- Carries the drive circuits for four small motors in a flying ball. We need 10,000 a year.
- Datum: centre of the mounting pattern, x toward the nose, y left.
- Mounting: M2 screws on a 20 x 20 pattern, clamped between 4 mm hexagon spacers and rubber grommets.
- Four arms run out below at 45 degrees to x. Three 1.2 mm wires come up from each, from 28 mm out, to be soldered on top.
- Two 2.2 mm battery wires leave toward -x at y = 5.6 and -5.6, carrying up to 27 A.
- A capacitor, 8 across and 12 long, lies between them. Its 0.6 mm leads are 3.5 apart.
- Players tug the battery wires at every swap; no pull may reach the solder. A 2.5 mm cable tie is available.

This is a 1.6 mm FR4 board, 42 mm wide, with 2.2 mm holes for the M2 screws. Uncut, its corners would reach 27.7 mm out, almost along the arms and just where the wires start to rise. They are therefore cut back to 20 mm from the centre. The straight sides that remain are about 13 mm long and take six wires each.

The tug on the battery wires decides the rear end. A tail 16.4 mm wide runs back to x = -27.5, under both wires and the front half of the capacitor. Two notches at x = -24 narrow it to 13.4 mm, which is the width over the wires. The tie drops straight past them, cannot slide along the tail, and takes the pull. Two 0.8 mm holes at x = -17.5 take the capacitor's leads.

CAD program (FreeCAD, mm):

```python
"""Motor board."""

import math
import FreeCAD as App
import Part
from FreeCAD import Vector

M2_CLEAR = 2.2
STACK_PITCH = 20
ESC_L, ESC_W, ESC_T = 36, 42, 1.6
ESC_DIAGONAL = 40
BOARD_CORNER = 1.5
TAIL_X, TAIL_W, TAIL_WAIST = -27.5, 16.4, 13.4  # the motor board's tail, to which capacitor and battery lead are tied
CAP_PIN_X = -17.5
CAP_PITCH = 3.5
CAP_HOLE = 0.8
TIE_X = -24
TIE_W = 2.5
STACK_HOLES = [(s * STACK_PITCH / 2, t * STACK_PITCH / 2) for s, t in ((1, 1), (-1, 1), (-1, -1), (1, -1))]


def round_corners(plate, radius):
    upright = [e for e in plate.Edges if e.BoundBox.ZLength > ESC_T / 2]
    return plate.makeFillet(radius, upright)


corner = ESC_DIAGONAL / math.sqrt(2)
side = [(ESC_L / 2, corner - ESC_L / 2), (corner - ESC_W / 2, ESC_W / 2), (ESC_W / 2 - corner, ESC_W / 2), (TAIL_W / 2 - corner, TAIL_W / 2), (TAIL_X, TAIL_W / 2)]
points = [Vector(x, y, 0) for x, y in side + [(x, -y) for x, y in side[::-1]]]
outline = Part.Face(Part.makePolygon(points + points[:1]))
board = round_corners(outline.extrude(Vector(0, 0, ESC_T)), BOARD_CORNER)

cuts = []
notch_l, notch_w = TIE_W + 1, TAIL_W - TAIL_WAIST
for s in (1, -1):
    notch = Part.makeBox(notch_l, notch_w, ESC_T, Vector(TIE_X - notch_l / 2, s * TAIL_W / 2 - notch_w / 2, 0))
    cuts.append(round_corners(notch, 0.5))
for x, y in STACK_HOLES:
    cuts.append(Part.makeCylinder(M2_CLEAR / 2, ESC_T, Vector(x, y, 0)))
for s in (1, -1):
    cuts.append(Part.makeCylinder(CAP_HOLE / 2, ESC_T, Vector(CAP_PIN_X, s * CAP_PITCH / 2, 0)))

result = board.cut(cuts)
Part.show(result)
```
